- Holds both shoulder reducers of a two-arm robot and takes the crash load of their end stops.
- Datum: midway between the shoulder axes, on the reducers' mounting face; x right, y up, z forward.
- Reducers: axes at x ±80, pilot 110, eight M5 on 135, up to 300 Nm each.
- Base plate above, underside at y 242: dowels at x ±56, M10 at x ±30 and ±130, all at z 10.
- Two gussets behind, at x ±80: M6 at y 217 and 162.
- Upper stop studs in front at (±118, 127): 24 mm spigots, M12, 21 kN.
- Lower stop block in front: 10 mm dowels at (-28, -104) and (0, -105), M10 at (-14, -99) and (-8, -68), 26 kN.
- The arms sweep past at z 29.
- 120 a year.

A crash pushes a stop one way and a reducer the other. With both on one plate the force closes inside it, and the base plate above sees little of it. That is why the plate runs down past the shoulders to back the lower stop block.

It is 6061-T6, 20 thick, which leaves 9 mm to the sweeping arms. Half the thickness takes the studs' 24 mm spigots, and the other half lies under the heads of their M12 screws. The stop block's dowels bear on 12 mm of depth: 26 kN / (2 x 10 x 12) = 108 MPa, against a yield of 240. Each M5 reducer screw sees 300 / 0.0675 / 8 = 560 N.

The plate is milled from both sides. Both 110 mm pilots are cut in one set-up, so the shoulder spacing does not depend on re-clamping. The stop block's dowel holes are H7 and placed within 0.02, because both dowels must share the load. The top edge is drilled in a jig.

Pilots and spigot seats alone would centre the reducers and studs, but fix nothing to the plate. So it also has these holes, at the places in the brief:
- from behind, sixteen M5 threads 14 deep, the first of each eight 22.5° above level;
- right through, four 6.6 mm holes for the gussets, two 13.5 mm for the studs and two 11 mm for the stop block;
- from the front, two 10 H7 holes 14 deep;
- in the top edge, four M10 threads 23 deep and two 6 H7 holes 10 deep.

The part in build123d (millimetres):

```python
"""Reducer bracket. One plate carries both reducers, the upper buffers' studs and the stop block, so that the force of an overrun closes within it."""

from collections import defaultdict
from math import acos, asin, atan2, cos, degrees, hypot, pi, radians, sin
from build123d import *

X, Y, Z = Vector(1, 0, 0), Vector(0, 1, 0), Vector(0, 0, 1)
SIDES = (-1, 1)
CUT = Mode.SUBTRACT
TOP = 1740
TUBE = 80
PAD_T = 18
SHOULDER_X, SHOULDER_Z, ARM = 80, 1380, 380
ARM_DOWN = {-1: 71, 1: 90}  # swing from level to the lower buffers
BUFFER = (40, 30)
BUFFER_LEVER = {-1: 75, 1: 90}
RING_SPIGOT = (24, 10)
TOP_LEVER = Vector(-38, 0, 127)
HUB_R = 46
ELBOW_R = 22
SLIP = 0.02
BASE_T = 20
BRACKET_T = 20
BRACKET_R = 73
BRACKET_HALF = SHOULDER_X + BRACKET_R
BASE_Z = TOP - TUBE - PAD_T - BASE_T
REDUCER_PILOT = 110
REDUCER_BOLTS = 135
BRACKET_DOWEL = 56
STOP_BLOCK_SCREWS = ((-14, -99), (-8, -68))
STOP_BLOCK_DOWELS = ((-28, -104), (0, -105))
CLEARANCE = {6: 6.6, 10: 11, 12: 13.5}
PITCH = {3: 0.5, 4: 0.7, 5: 0.8, 6: 1, 8: 1.25, 10: 1.5, 12: 1.75, 16: 2}
HOLES = defaultdict(list)  # by piece: where each starts, its way, diameter, depth, and kind (plain, tap or ream)


def spot(origin, z=Z, x=None):
    """A place: an origin, and the ways in which the piece's z and x point."""
    z = Vector(z).normalized()
    return Plane(Vector(origin), x_dir=x or (Y if abs(z.X) > 0.9 else X), z_dir=z).location


def taut(*discs):
    """The sketch inside a band drawn taut round discs (x, y, r), listed anticlockwise."""
    pairs = list(zip(discs, discs[1:] + discs[:1]))
    normals = [atan2(b[1] - a[1], b[0] - a[0]) - acos((a[2] - b[2]) / hypot(b[0] - a[0], b[1] - a[1])) for a, b in pairs]
    rim = lambda disc, angle: (disc[0] + disc[2] * cos(angle), disc[1] + disc[2] * sin(angle))
    with BuildSketch() as sketch:
        with BuildLine():
            for (a, b), start, end in zip(pairs, normals, normals[1:] + normals[:1]):
                Line(rim(a, start), rim(b, start))
                if b[2]:
                    ThreePointArc(rim(b, start), rim(b, start + (end - start) % (2 * pi) / 2), rim(b, end))
        make_face()
    return sketch.sketch


def slab(sketch, z0, z1, mode=Mode.ADD, at=Location()):
    """Extrudes a sketch from z0 to z1."""
    extrude(at * Pos(0, 0, z0) * sketch, amount=z1 - z0, dir=Plane(at).z_dir, mode=mode)


def spun(points, at=Location()):
    """The solid of revolution about z of a half section (r, z)."""
    return Solid.revolve(Face(Wire.make_polygon([(r, 0, z) for r, z in points])), 360, Axis.Z).moved(at)


def turned(points, mode=Mode.ADD, at=Location()):
    add(spun(points, at), mode=mode)


def seat(d, face, floor, x=0, y=0, lead=0.5):
    """A bored seat from z = face to z = floor, with a lead-in."""
    way = 1 if floor > face else -1
    turned([(0, face), (d / 2 + lead, face), (d / 2, face + way * lead), (d / 2, floor), (0, floor)], CUT, Pos(x, y))


def drill(piece):
    """Cuts the holes that HOLES lists for this piece."""
    tools = []
    for at, along, d, depth, kind in HOLES[piece]:
        r, end, side = d / 2, depth, [(d / 2, 0)]
        if kind == "tap":
            side += [(r, end), (r - PITCH[d] / 2, end)]
            r, end = r - PITCH[d] / 2, end + 2 * PITCH[d]
        tools.append(spun([(0, 0), *side, (r, end), (0, end + 0.6 * r)], spot(at, along)))
    if tools:
        add(tools, mode=CUT, clean=False)


FLANK = degrees(asin((HUB_R - ELBOW_R) / ARM))  # an upper arm's flanks close in on its middle line by this angle
RINGS = {s: (s * (SHOULDER_X - TOP_LEVER.X), TOP_LEVER.Z) for s in SIDES}  # from the middle between the shoulders to each upper buffer


def buffer_face(side, along=0, rise=0):
    """From the middle between the shoulders to a lower buffer's foot, or so far along the face that carries it and so far above."""
    a, lever, off = radians(FLANK - ARM_DOWN[side]), BUFFER_LEVER[side] + along, HUB_R + BUFFER[1] - rise
    return side * (SHOULDER_X + lever * cos(a) + off * sin(a)), lever * sin(a) - off * cos(a)


high, lug = BASE_Z - SHOULDER_Z, [(*buffer_face(s, BUFFER[0] / 2 - 5, -5), 5) for s in SIDES]
HOLES["Reducer bracket"] += [
    *[((s * SHOULDER_X + REDUCER_BOLTS / 2 * cos(a), REDUCER_BOLTS / 2 * sin(a), 0), Z, 5, 14, "tap") for s in SIDES for a in [radians(22.5 + 45 * k) for k in range(8)]],  # reducers
    *[((s * SHOULDER_X, high - v, 0), Z, CLEARANCE[6], BRACKET_T + 1, "plain") for s in SIDES for v in (25, 80)],  # gussets
    *[((*RINGS[s], 0), Z, CLEARANCE[12], BRACKET_T + 1, "plain") for s in SIDES],  # upper buffers' studs
    *[((x, y, 0), Z, CLEARANCE[10], BRACKET_T + 1, "plain") for x, y in STOP_BLOCK_SCREWS],
    *[((x, y, BRACKET_T), -Z, 10, 14, "ream") for x, y in STOP_BLOCK_DOWELS],
    *[((s * SHOULDER_X + u, high, BRACKET_T / 2), -Y, 10, 23, "tap") for s in SIDES for u in (-50, 50)],  # base plate
    *[((s * BRACKET_DOWEL, high, BRACKET_T / 2), -Y, 6, 10, "ream") for s in SIDES],
]
with BuildPart() as bracket:
    slab(taut((BRACKET_HALF, high, 0), (-BRACKET_HALF, high, 0), (-SHOULDER_X, 0, BRACKET_R), *lug, (SHOULDER_X, 0, BRACKET_R)), 0, BRACKET_T)
    for s in SIDES:
        seat(REDUCER_PILOT + 2 * SLIP, 0, BRACKET_T, s * SHOULDER_X, lead=1)
        seat(RING_SPIGOT[0], BRACKET_T, BRACKET_T - RING_SPIGOT[1], *RINGS[s])
    drill("Reducer bracket")

result = bracket.part
```
